A track sprocket consists of a cast cage with open bars and an outer disc that closes it. Please design the disc. It comes off whenever the track is changed.

It screws to 15 bar ends, tapped M6 on a 240 mm circle at 24 degree spacing, and to four inner posts, tapped M6 on a 92 mm circle at 90 degrees. One inner post lies 51 degrees on from a bar. The track's inner face rides on the cage's rim at 262 mm diameter and has to ride on this disc too, pressing with about 570 N. On the axis sits an M10 nut that must be reached with a socket of 22 mm outside diameter while the disc is on. Mud gets into the cage. Annual need: 40.

A flat piece with holes suits the laser, and 5 mm S235 gives the rubber a steel edge to run on. The diameter is 262 mm, equal to the cage's rim, so the track lies level across both.

All 19 holes are 6.6 mm for M6 screws, which leaves play for the tapped holes in the casting. The 26 mm centre hole lets the socket through to the nut.

Four triangular windows let mud out of the cage. They sit midway between the inner screws, so broad spokes run through those screws out to the rim. The rim is 32 mm wide, with 18 mm of metal between the windows and the bar holes. The window tips come within 4.4 mm of the centre hole. That strip is thin, but the load goes round it through the four inner screws.

The part in CadQuery (millimetres):

```python
"""Sprocket disc."""

import math
import cadquery as cq

CLEAR = {3: 3.4, 4: 4.5, 5: 5.5, 6: 6.6, 8: 9, 10: 11}  # clearance holes by screw size
DISC_D = 262
DISC_T = 5
DISC_BORE = 26
BARS, BAR_CIRCLE, BAR_START = 15, 240, 22  # 50 from bar to bar
WINDOW_START, WINDOW_IN, WINDOW_OUT, WINDOW_SPREAD, WINDOW_CORNER = 28, 13, 101, 25, 4
BOLT_CIRCLE = 92
sin, cos = (lambda a, f=f: f(math.radians(a)) for f in (math.sin, math.cos))


def polar(r, angle):
    return r * cos(angle), r * sin(angle)


BAR_PLACES = [polar(BAR_CIRCLE / 2, BAR_START + 360 * k / BARS) for k in range(BARS)]
HUB_PLACES = [polar(BOLT_CIRCLE / 2, WINDOW_START + 45 + 90 * k) for k in range(4)]


def sprocket_window():
    corners = [(WINDOW_IN, 0), polar(WINDOW_OUT, -WINDOW_SPREAD), polar(WINDOW_OUT, WINDOW_SPREAD)]
    profile = cq.Sketch().polygon(corners + corners[:1]).vertices().fillet(WINDOW_CORNER)
    return cq.Workplane("XY").placeSketch(profile).extrude(DISC_T)


window = sprocket_window()
part = (
    cq.Workplane("XY")
    .circle(DISC_D / 2)
    .circle(DISC_BORE / 2)
    .pushPoints(BAR_PLACES + HUB_PLACES)
    .circle(CLEAR[6] / 2)
    .extrude(DISC_T)
)
for k in range(4):
    part = part.cut(window.rotate((0, 0, 0), (0, 0, 1), WINDOW_START + 90 * k))

result = part
```
